A hatch in a drone's cage hangs on a small swinging piece that joins one carbon rod to a fixed hinge pin. With the hatch shut and a fixed node's centre as datum, the 3 mm pin lies parallel to x at y = 8.5, z = 3, and sticks out of a lug from x = -7 to x = -13.5. The 3 mm rod points along (-93, 65, 58) from the datum, its end 18.7 mm away. A fixed collar, 7.2 mm in diameter, surrounds the x axis as far as x = -14 and may serve as a stop: the hatch should open 65° and no further. It weighs 8 g and is moved by hand, at free rod ends 123 mm from the pin axis, but a bump can send 125 N through the rod. Damp, gritty air; 20 a year.

Pin and rod lie askew, so I print the link between them in PA12 powder, as one piece with its stop.

The eye is 7.2 mm across and 6.7 mm wide. It starts 0.3 mm from the lug, and its 3.4 mm bore runs loosely on the 3 mm pin, so grit doesn't jam it. The two walls beside the pin carry 125 N at 125/(2 × 1.9 × 6.7) = 5 MPa.

The rod's socket begins at the eye and holds the rod for 13.5 mm in a 3.3 mm blind bore, for glue. Its side toward the lug is cut flush with the eye's face, so that it can't rub when the hatch swings.

A 6 mm thick tail reaches 11.5 mm from the pin axis. Its angle is set so that its flank lands on the collar at 65°. The hatch's 8 g hardly load it, but a hand does: 10 N on a free rod end press the tail on the collar, 6.1 mm from the pin axis, with 10 × 123/6.1 = 202 N. That is 4.1 mm out from the eye, so a tail that lands alone bends at 202 × 4.1/(6.7 × 6²/6) = 21 MPa, and printed PA12 breaks at about 48 MPa. A 3 mm tail would be too weak: it would meet the collar 7.4 mm from the pin axis and 4.2 mm from the eye, where the same push gives 166 N, and 166 × 4.2/(6.7 × 3²/6) = 69 MPa.

The part in FreeCAD (millimetres):

```python
"""Hatch knuckle front. About the hinge node's centre: an eye on the pin, a socket for the hatch rod, and a tail that meets the node's collar."""

import math
import FreeCAD as App
import Part
from FreeCAD import Vector

PIN_L = 16
PIN_BORE = 3.4
PLAY = 0.3  # between printed pieces that move
NODES = {"shoulder": (93, 151, 147), "flank": (0, 216, 89)}
ROD_STEP = 5
ROD_PLAY = 0.5
SOCKET_BORE = 3.3
SOCKET_D = 7
SOCKET_TIP = 5.2
SOCKET_FLOOR, SOCKET_DEPTH = 8, 14  # the least floor, from a node's centre
SHORT_RODS = {"Hatch rod": 100}
HATCH_OPEN, HATCH_AXIS, HATCH_EYE_R = 65, (8.5, 3), 3.6  # the axis in y and z, from the shoulder nodes
HATCH_LUG, HATCH_KNUCKLE, HATCH_TAIL = (-7, 2.5), -14, (8.5, 6)  # lug's two faces and knuckle's far end: x from the node's centre; tail: length from the pin axis to the centre of its round end, and thickness


def socket(along, start, end, root=SOCKET_D, tip=SOCKET_TIP):
    return Part.makeCone(root / 2, tip / 2, end - start, along * start, along)


def rod_seat(along, start, end):
    """The bore for a rod's end, with its lead-in."""
    bore = SOCKET_BORE / 2
    seat = Part.makeCylinder(bore, end - 0.5 - start, along * start, along)
    return seat.fuse(Part.makeCone(bore, bore + 0.3, 0.6, along * (end - 0.5), along))


HINGE_NODE, HATCH_NODE = (Vector(x, y, -z) for x, y, z in (NODES[node] for node in ("shoulder", "flank")))

along = HATCH_NODE - HINGE_NODE
span = along.Length
along.normalize()
full_length = (span - 2 * (SOCKET_FLOOR + ROD_PLAY)) // ROD_STEP * ROD_STEP
socket_floor = (span - full_length) / 2 - ROD_PLAY
floor = span - socket_floor - SHORT_RODS["Hatch rod"] - 2 * ROD_PLAY
collar = math.atan2(-HATCH_AXIS[1], -HATCH_AXIS[0]) + math.asin((HATCH_EYE_R + HATCH_TAIL[1] / 2) / math.hypot(*HATCH_AXIS))
face = HATCH_LUG[0] - PLAY
width = face - HATCH_KNUCKLE

eye = Part.makeCylinder(HATCH_EYE_R, width, Vector(HATCH_KNUCKLE, *HATCH_AXIS), Vector(1, 0, 0))

# the tail along y from the pin axis, then turned about it
length, half = HATCH_TAIL[0], HATCH_TAIL[1] / 2
a = Vector(HATCH_KNUCKLE, 0, -half)
b = Vector(HATCH_KNUCKLE, length, -half)
c = Vector(HATCH_KNUCKLE, length, half)
d = Vector(HATCH_KNUCKLE, 0, half)
profile = Part.Wire([
    Part.makeLine(a, b),
    Part.Arc(b, Vector(HATCH_KNUCKLE, length + half, 0), c).toShape(),
    Part.makeLine(c, d),
    Part.makeLine(d, a),
])
tail = Part.Face(profile).extrude(Vector(width, 0, 0))
tail.Placement = App.Placement(Vector(0, *HATCH_AXIS), App.Rotation(Vector(1, 0, 0), math.degrees(collar) + HATCH_OPEN))

knuckle = eye.fuse(tail).removeSplitter()
knuckle = knuckle.fuse(socket(along, floor - 5, floor + SOCKET_DEPTH)).removeSplitter()
knuckle = knuckle.cut(rod_seat(along, floor, floor + SOCKET_DEPTH))
knuckle = knuckle.cut(Part.makeBox(20, 60, 60, Vector(face, -20, -20)))

# pin hole, countersunk at the lug's side
pin, inward = Vector(face, *HATCH_AXIS), Vector(-1, 0, 0)
sink = PIN_BORE / 2 + 0.3
knuckle = knuckle.cut(Part.makeCylinder(PIN_BORE / 2, PIN_L / 2, pin, inward))
knuckle = knuckle.cut(Part.makeCone(sink, 0, sink / math.tan(math.radians(82 / 2)), pin, inward))

result = knuckle.removeSplitter()
Part.show(result)
```
